Behind the front of a tape drive stands a small circuit board with buttons and lamps. Design what holds it. Coordinates in mm from the middle of the drive's lower front edge: x right, y back, z up.

- Board: 1 mm thick, x 48.5 to 70.7, z 38.6 to 75.3, back face at y 5.6. Holes (x, z): 2.4 mm at (65.3, 56.7); 2.2 mm at (57.2, 65.6) and (53.2, 45.3).
- A thumb presses the buttons with up to 10 N.
- Deck: top at z 44, M2.5 threads at (x, y) (60, 15) and (65.2, 15).
- A flat cable leaves the board's back above z 71, then runs down at y 11.5, x 51 to 57, and through the deck.
- Keep clear of: a moving rack above z 65, x 45.8 to 51.4, from y 12; a guide's ear, x up to 53, from y 23.8; a bracket, x 54.5 to 64.2, from y 20; the side wall at x 71.4.
- 30,000 a year.

The holder is an upright plate with a foot, moulded in PC-ABS, which is tough enough for daily presses and takes a tapping screw.

The plate is 2 mm thick at y 8 to 10 and ends at z 70.5, under the cable's start. Bosses reach forward to the board's back. Two 2 mm pegs locate it in the 2.2 mm holes, and one 2.2 mm screw bites into a 1.75 mm hole and holds it.

The foot starts at x 57.2, beside the cable. Its screw slots are open at the rear, so the mould needs no slide for them.

A press near the top pushes the plate backwards, and two gussets prop it against that. The right one runs back to y 30 between bracket and side wall. The left one stops at y 22, short of the ear, and rises only to z 62, below the rack.

The part in CadQuery (millimetres):

```python
"""Panel holder. Stands behind the panel board and carries it on two pegs and a screw."""

import cadquery as cq

FLOOR = 44
EAR_T = 2
PANEL_Y = 4.6
PANEL_T = 1
PANEL_SCREW, PANEL_PEGS = (65.3, 56.7), ((57.2, 65.6), (53.2, 45.3))
HOLDER_Y, HOLDER_SCREWS = 8, ((60, 15), (65.2, 15))


def across_y(at):
    """The workplane across y, drawn in (x, z) and facing the panel (-y)."""
    return cq.Workplane("XZ", origin=(0, at, 0))


y, seat = HOLDER_Y, PANEL_Y + PANEL_T
peg, (x, z) = PANEL_PEGS

body = (
    cq.Workplane("XY")
    .box(70.6 - 46, 2, 70.5 - FLOOR, centered=False)
    .translate((46, y, FLOOR))
    .edges("|Y")
    .fillet(1)
)

# forked foot
foot_h = EAR_T + 0.03
foot = (
    across_y(y + 2)
    .moveTo((57.2 + 69.4) / 2, FLOOR + foot_h / 2)
    .rect(69.4 - 57.2, foot_h)
    .extrude(-(17.5 - (y + 2)), taper=0.6)
)
body = body.union(foot)

for u, v in HOLDER_SCREWS:
    fork = (
        cq.Sketch()
        .polygon([(-1.4, 18 - v), (-1.3, -1.4), (1.3, -1.4), (1.4, 18 - v), (-1.4, 18 - v)])
        .vertices("<Y")
        .fillet(1.2)
    )
    body = body.cut(cq.Workplane("XY", origin=(u, v, FLOOR)).placeSketch(fork).extrude(3))

for u, toe, top in ((47, 22, 62), (69.3, 30, 68)):  # gussets take the push on the buttons
    plan = (
        cq.Workplane("XY", origin=(0, 0, FLOOR))
        .polyline([(u - 0.9, y + 2), (u + 0.9, y + 2), (u + 0.6, toe), (u - 0.6, toe)])
        .close()
        .extrude(top - FLOOR)
    )
    side = (
        cq.Workplane("YZ", origin=(u - 1, 0, 0))
        .polyline([(y + 2, FLOOR), (toe, FLOOR + 0.1), (toe, FLOOR + 1.5), (y + 2, top)])
        .close()
        .extrude(2)
    )
    body = body.union(plan.intersect(side))

# screw boss, in front of the plate and behind it
body = body.union(across_y(y).pushPoints([PANEL_SCREW]).circle(5 / 2).extrude(y - seat, taper=2))
body = body.union(across_y(y + 2).pushPoints([PANEL_SCREW]).circle(5 / 2).extrude(-2, taper=2))

# peg seats and pegs
body = body.union(across_y(y).pushPoints([peg]).circle(3.6 / 2).extrude(y - seat, taper=2))
lower_seat = (
    across_y(y)
    .moveTo(x, (FLOOR + z + 2) / 2)
    .rect(3.6 - 2 * 0.6, z + 2 - FLOOR - 2 * 0.6)
    .offset2D(0.6)
    .extrude(y - seat, taper=1)
)
body = body.union(lower_seat)
body = body.union(across_y(seat).pushPoints(PANEL_PEGS).circle(2 / 2).extrude(seat - (PANEL_Y - 0.3)))

# screw hole
body = body.cut(across_y(seat).pushPoints([PANEL_SCREW]).circle(1.75 / 2).extrude(-(y + 4 - seat)))

result = body
```
